- One of two beams under the top plate of a robot's cabinet, in a welded steel frame. They carry the plate and the foot of a robot arm.
- Datum: middle of the cabinet, underside of the top plate.
- The beam runs lengthwise, centred 120 mm from the centre line, between frame edges 705 mm apart.
- It rests on two cross members, 268 mm either side of the middle, whose tops are 30 mm down.
- The top plate is 6 mm thick and held by M6 × 16 countersunk screws from above, 129 mm ahead of the middle and 182 mm behind it.
- A 12 mm steel plate for the arm is welded between the beams, 210 mm wide, centred 239 mm ahead.
- Loads: 500 N anywhere on the deck; 220 Nm from the arm, which is 130 Nm of weight at full reach and 90 Nm more when its brake stops it.
- The top plate must come off and go back many times.
- 200 a year.

The height is given: 30 mm from the cross members to the deck. Square steel tube of 30 × 30 × 3 mm fills it, welds to the frame and the arm's plate, and needs only sawing to 705 mm and drilling.

The deck screws need lasting threads, and a 3 mm wall holds too few turns of M6. So each place gets a clinch nut, pressed into an 8.7 mm hole in the upper wall from inside the tube. A 16 mm window in the lower wall, right below, lets in the nut and its anvil.

Those holes are the weakest sections. With all 500 N on one beam, right over the front pair, the 536 mm span bends it with 500 × 139 × 397/536 = 51 Nm, or roughly 37 MPa in what is left of the tube. The arm, stretched lengthwise and stopped by its brake, adds at most 110 Nm to each beam, or another 79 MPa. That makes 116 MPa; the steel yields at 235 MPa.

CAD program (FreeCAD, mm):

```python
"""Deck beam. The origin is the middle of the tube, 15 mm below the top plate's underside and 120 mm from the cabinet's centre line; x points to the rear."""

import FreeCAD as App
import Part
from FreeCAD import Vector

CLINCH = {4: (5.4, 7.9, 2), 6: (8.7, 11, 4)}  # self-clinching nuts: hole, body, height
SHEET = 1.5
CABINET_HALF = 390
RIM_WIDTH = 36
TUBE = 30
TUBE_T = 3
TUBE_R = 4.5
BEAM_Y = 120
BEAM_SCREWS = [(x, side * BEAM_Y) for x in (-129, 182) for side in (-1, 1)]
NUT_WINDOW = 16  # for the anvil under a deck beam's clinch nuts

RIM_INSIDE = CABINET_HALF - SHEET - RIM_WIDTH


def rounded_bar(length, width, radius):
    bar = Part.makeBox(length, width, width, Vector(-length / 2, -width / 2, -width / 2))
    return bar.makeFillet(radius, [e for e in bar.Edges if e.BoundBox.XLength > length / 2])


def frame_tube(length):
    outside = rounded_bar(length, TUBE, TUBE_R)
    inside = rounded_bar(length, TUBE - 2 * TUBE_T, TUBE_R - TUBE_T)
    return outside.cut(inside)


holes = []
for d, z in ((CLINCH[6][0], TUBE / 2), (NUT_WINDOW, TUBE_T - TUBE / 2)):
    holes += [Part.makeCylinder(d / 2, TUBE_T, Vector(x, 0, z - TUBE_T)) for x, y in BEAM_SCREWS if y > 0]

result = frame_tube(2 * RIM_INSIDE).cut(holes)
Part.show(result)
```
